The piston rod of a small gripper pulls and pushes two levers through one pin. Take the pin's axis as datum, with the piston above.
- Pin: 6 x 16 mm, hardened, lying across the rod. It must stay put.
- Levers: they enter from both sides, 8 mm thick in all, and reach up to 9.3 mm above the pin as they swing.
- Piston: seats on the rod's upper end, 43 mm above the pin, in a 20 mm bore 3.5 deep. An M6 screw enters 11 mm.
- Bush: 20 mm bore, 9 to 19 mm above the pin at the top of the stroke, with a lip seal directly over it. The stroke is 13 mm downwards.
- The rod is fitted from below, into the seal from behind its lip.
- Load: 754 N push, 565 N pull. Dry air, 1,200 a year.

The rod runs in a bush and a seal on unoiled air, so I turn it from 303 stainless, which resists rust, and grind it to 19.97 mm. It is 49.5 mm long.

The slot for the levers is 8.4 mm wide and ends 10.3 mm above the pin. That clears them by 1 mm and stays well below the seal, which begins at 19 mm. Two cheeks of 5.8 mm remain. The pin reaches 3.8 mm into each and, less the 0.6 mm chamfer at its end, bears on 3.2 mm, so 754 N makes about 20 MPa.

If the pin were pressed through both cheeks, pressing would bend the fork. It slips through one and is pressed into the other, down to a shoulder, with a small hole behind for knocking it out.

The upper end has a 20 degree cone, 1.1 mm long, which opens the seal's lip from behind. The M6 thread there is 13 mm deep.

The part in CadQuery (millimetres):

```python
"""Rod. Its forked lower end is at z = 0, and the pin's axis at z = 6.5."""

from math import radians, tan
import cadquery as cq

PIVOT_Z = 87.5
CYLINDER_Z = 102
PITCH = {3: 0.5, 4: 0.7, 5: 0.8, 6: 1.0, 8: 1.25}
TAP_DRILL = {3: 2.5, 4: 3.3, 5: 4.2, 6: 5.0, 8: 6.8}
DRILL_POINT = 140
LEAD_IN = 0.5
PRESS = 0.02
RUNNING = 0.03
PISTON_STROKE = 13
CENTRE_PIN_Z = PIVOT_Z + PISTON_STROKE / 2
PIN_D = 6
PIN_L = 16
PIN_SLIP, PIN_DRILL, KNOCK_OUT_D = 0.02, 5.8, 3
CLEVIS_W, CLEVIS_R = 8.4, 0.5
FLOOR_H = 18
SEAL_RAMP_W, SEAL_RAMP_H = 0.4, 1.1  # 20 degree lead-in for the seals
PISTON_T = 11
HUB_H = 2
BUMPER_T = 2.5
PISTON_SCREW = 6
ROD_D, ROD_PILOT, ROD_THREAD_L = 20, 3.5, 13
ROD_PIN_AT, ROD_SLOT_L, ROD_NOSE = 6.5, 16.8, 0.8
CAP_AT = FLOOR_H + PISTON_STROKE + PISTON_T + 2 * BUMPER_T
PISTON_Z = CYLINDER_Z + CAP_AT - BUMPER_T - PISTON_T
ROD_Z = CENTRE_PIN_Z - ROD_PIN_AT
ROD_L = PISTON_Z - HUB_H + ROD_PILOT - ROD_Z


def point_length(d):
    return d / 2 / tan(radians(DRILL_POINT / 2))


def drill_depth(thread, length):
    """A blind hole is drilled three pitches deeper than its thread."""
    return length + 3 * PITCH[thread]


def bore(at, into, *steps, mouth=0.0, point=False):
    """The room of a stepped hole. Each step is a diameter and the depth at which it ends."""
    first, (last, end) = steps[0][0], steps[-1]
    outline, depth = [(0, 0)] + [(first / 2 + mouth, 0)] * bool(mouth), mouth
    for d, to in steps:
        outline += [(d / 2, depth), (d / 2, to)]
        depth = to
    outline.append((0, end + point * point_length(last)))
    room = cq.Workplane("XZ").polyline(outline).close().revolve(360, (0, 0, 0), (0, 1, 0))
    return room.val().moved(cq.Location(cq.Plane(at, normal=into)))


def tapped(at, into, thread, length):
    """The room of a blind tapped hole."""
    return bore(at, into, (thread, length), (TAP_DRILL[thread], drill_depth(thread, length)), point=True)


def pin_seat(x, z, width, mouth):
    """The room of a clevis pin. It slips through the front cheek and is pressed onto a shoulder in the rear one, which lies on the anvil."""
    shoulder = (width + PIN_L) / 2
    return bore((x, -width / 2, z), (0, 1, 0), (PIN_D + PIN_SLIP, width / 2), (PIN_D - PRESS, shoulder - LEAD_IN),
                (PIN_DRILL, shoulder), (KNOCK_OUT_D, width), mouth=mouth)


def make_clevis(depth, mouth):
    """Section of the slot that takes a lever: a lead-in at y = 0, and a rounded floor at that depth."""
    half = [(CLEVIS_W / 2 + mouth, 0), (CLEVIS_W / 2, mouth), (CLEVIS_W / 2, depth)]
    outline = half + [(-x, y) for x, y in half[::-1]]
    return cq.Sketch().polygon(outline + outline[:1]).vertices(">Y").fillet(CLEVIS_R).reset()


# The cone at the piston's end opens the rod seal from behind its lip
r = (ROD_D - RUNNING) / 2
rod = (
    cq.Workplane("XZ")
    .polyline([(0, 0), (r, 0), (r, ROD_L - SEAL_RAMP_H), (r - SEAL_RAMP_W, ROD_L), (0, ROD_L)])
    .close()
    .revolve(360, (0, 0, 0), (0, 1, 0))
    .faces("<Z")
    .edges()
    .chamfer(ROD_NOSE)
)
slot = cq.Workplane("YZ").placeSketch(make_clevis(ROD_SLOT_L, LEAD_IN)).extrude(ROD_D, both=True)

result = (
    rod.cut(slot)
    .cut(cq.Workplane(obj=pin_seat(0, ROD_PIN_AT, ROD_D, ROD_NOSE)))
    .cut(cq.Workplane(obj=tapped((0, 0, ROD_L), (0, 0, -1), PISTON_SCREW, ROD_THREAD_L)))
)
```
